Left wall of a stackable incubator cabinet, in a dry room; 2,000 a year. Pairs are (depth behind the cabinet's front, height above ground); insets run from the wall's outer face. It fills depth 1–635, height 25–905. Base, deck and bulkhead meet its inside.

Outer face:
- door hinges, M5, threads behind: (20, 113/153/810/850)
- top, M4, threads behind: (20/320, 889)
- stacking tie, M5: (20, 482.5)
- service cover, M4: (98/512, 63), over an opening (115–495, 46–84)
- cord bush, 16 mm: (56, 52)

Front, M4:
- front panel: inset 36, heights 141/871
- kick panel: inset 18, height 63
- inner-door hinges: inset 40, heights 250/286/709/745
- lever bridge: inset 46, heights 479/543

The chamber seal's foot begins at inset 60.

Rear covers, M4, inset 12: heights 63/130/470/800/864, and 889 with its thread behind.

A stacked cabinet adds 490 N; the door pulls 62 N at its upper hinge.

This wall is a column as well as a mounting face for the doors and panels. I make it from 1 mm DC01 steel, punched on a turret, folded, and painted after welding.

Left flat, a sheet 634 mm wide and 880 mm high would buckle at about π² x 210,000 x 52.8 / 880² = 141 N, well under the 490 N from a stacked cabinet. Flanges folded inward along the front and rear edges stiffen it.

The front flange is 54 mm wide. That leaves 8 mm beyond the centres of the lever bridge's screws at inset 46, and 6 mm to the chamber seal. The rear flange is 28 mm.

A 1 mm sheet is too thin for a thread, so the M4 holes that need one have collars drawn 1.2 mm inward. Together they give 2.2 mm, about three turns. The door hinges have threads behind the wall, so their holes are plain, 5.5 mm. So are the M4 holes with threads behind, at 4.5 mm.

The part in OpenSCAD (millimetres):

```openscad
// Left side.

$fn = 96;

WIDTH = 620;
DEPTH = 636;
HEIGHT = 905;
UNDERSIDE = 25;
EDGE = WIDTH / 2;
SHEET = 1;
INSIDE = EDGE - SHEET;
NEST = 0.3;  // a side, where a painted tray goes between painted walls
SCREW_LINE = 20;
BAY_MID = 63;
SIDE_FLANGE = [54, 28];
SERVICE_Y = 305;
SERVICE_LENGTH = 434;
CABLE_HOLE = [56, 52];
SPACER_X = 298;
SPACER_Z = 832;
SPACER_PITCH = 64;
COLLAR = [[4, 1.2], [5, 1.3]];  // heights of the tapped collars
ROOM_H = 665;
FLOOR = 165;
MID = FLOOR + ROOM_H / 2;
WINDOW_PITCH = 153;
RIM_PITCH = 36;
FRAME_HINGE_X = 270;
FRAME_HINGE_Z = [for (k = [0, 3]) MID + (k - 1.5) * WINDOW_PITCH];
BRIDGE_X = 264;
BRIDGE_Z = 511;
BRIDGE_PITCH = 64;
DOOR_BOTTOM = 60;
DOOR_MID = (HEIGHT + DOOR_BOTTOM) / 2;
DOOR_HINGE_Z = [133, 830];
DOOR_HINGE_PITCH = 40;
eps = 0.01;

function pair(centre, pitch) = [centre - pitch / 2, centre + pitch / 2];

// Places on the side: x runs to the rear, y up and z toward the middle of the product.
FRONT_SCREWS = [for (z = [141, 871]) [SHEET, z, EDGE - 274]];
KICK_SCREWS = [[SHEET, BAY_MID, EDGE - 292]];
FRAME_HINGE_SCREWS = [for (mid = FRAME_HINGE_Z, z = pair(mid, RIM_PITCH)) [SHEET, z, EDGE - FRAME_HINGE_X]];
BRIDGE_SCREWS = [for (z = pair(BRIDGE_Z, BRIDGE_PITCH)) [SHEET, z, EDGE - BRIDGE_X]];
TOP_SCREWS = [for (y = [SCREW_LINE, 320]) [y, HEIGHT - 16, EDGE - INSIDE + NEST]];
CORNER_SCREWS = [[DEPTH - 2 * SHEET, HEIGHT - 16, EDGE - SPACER_X]];
HINGE_SCREWS = [for (mid = DOOR_HINGE_Z, z = pair(mid, DOOR_HINGE_PITCH)) [SCREW_LINE, z, 0]];
STACK_HOLES = [[SCREW_LINE, DOOR_MID, 0]];
SERVICE_SCREWS = [for (y = pair(SERVICE_Y, SERVICE_LENGTH - 20)) [y, BAY_MID, 0]];
REAR_SCREWS = [for (z = [BAY_MID, 130, 470]) [DEPTH - SHEET, z, EDGE - SPACER_X]];
SPACER_SCREWS = [for (z = pair(SPACER_Z, SPACER_PITCH)) [DEPTH - SHEET, z, EDGE - SPACER_X]];

// Each of these turns +z out of its wall.
module front(places) {
    for (p = places) translate(p) rotate([0, -90, 0]) children();
}

module rear(places) {
    for (p = places) translate(p) rotate([0, 90, 0]) children();
}

module flank(places) {
    for (p = places) translate(p) rotate([180, 0, 0]) children();
}

function arc(centre, r, start, end, steps = 24) =
    [for (i = [0 : steps]) let (a = start + (end - start) * i / steps) centre + r * [cos(a), sin(a)]];

// A sheet on z = 0 with its front and rear edges folded up by these heights.
module tray(xs, ys, t, flanges) {
    a = [xs[0] + 2 * t, 2 * t];
    b = [xs[1] - 2 * t, 2 * t];
    translate([0, ys[1], 0])
        rotate([90, 0, 0])
            linear_extrude(ys[1] - ys[0])
                polygon(concat(
                    [[xs[0], flanges[0]]],
                    arc(a, 2 * t, 180, 270),
                    arc(b, 2 * t, 270, 360),
                    [[xs[1], flanges[1]], [xs[1] - t, flanges[1]]],
                    arc(b, t, 360, 270),
                    arc(a, t, 270, 180),
                    [[xs[0] + t, flanges[0]]]
                ));
}

module hole(d, reach = 6) {
    cylinder(d = d, h = 2 * reach, center = true);
}

// A tapped collar, drawn away from the screw's head.
module collar(d, t = SHEET) {
    height = lookup(d, COLLAR);
    translate([0, 0, -t - height])
        cylinder(d = d + t, h = height + eps);
}

module window(at, width, height) {
    translate([at[0], at[1], 0])
        cube([width, height, 8], center = true);
}

module at_m4_screws() {
    front(concat(FRONT_SCREWS, KICK_SCREWS, FRAME_HINGE_SCREWS, BRIDGE_SCREWS)) children();
    flank(SERVICE_SCREWS) children();
    rear(concat(REAR_SCREWS, SPACER_SCREWS)) children();
}

module left_side() {
    difference() {
        union() {
            tray([SHEET, DEPTH - SHEET], [UNDERSIDE, HEIGHT], SHEET, SIDE_FLANGE);
            flank(STACK_HOLES) collar(5);
            at_m4_screws() collar(4);
        }
        window([SERVICE_Y, 65], 380, 38);
        flank(TOP_SCREWS) hole(4.5);
        rear(CORNER_SCREWS) hole(4.5);
        flank([[CABLE_HOLE[0], CABLE_HOLE[1], 0]]) hole(16);
        flank(HINGE_SCREWS) hole(5.5);
        flank(STACK_HOLES) hole(5, 3);
        at_m4_screws() hole(4, 3);
    }
}

left_side();
```
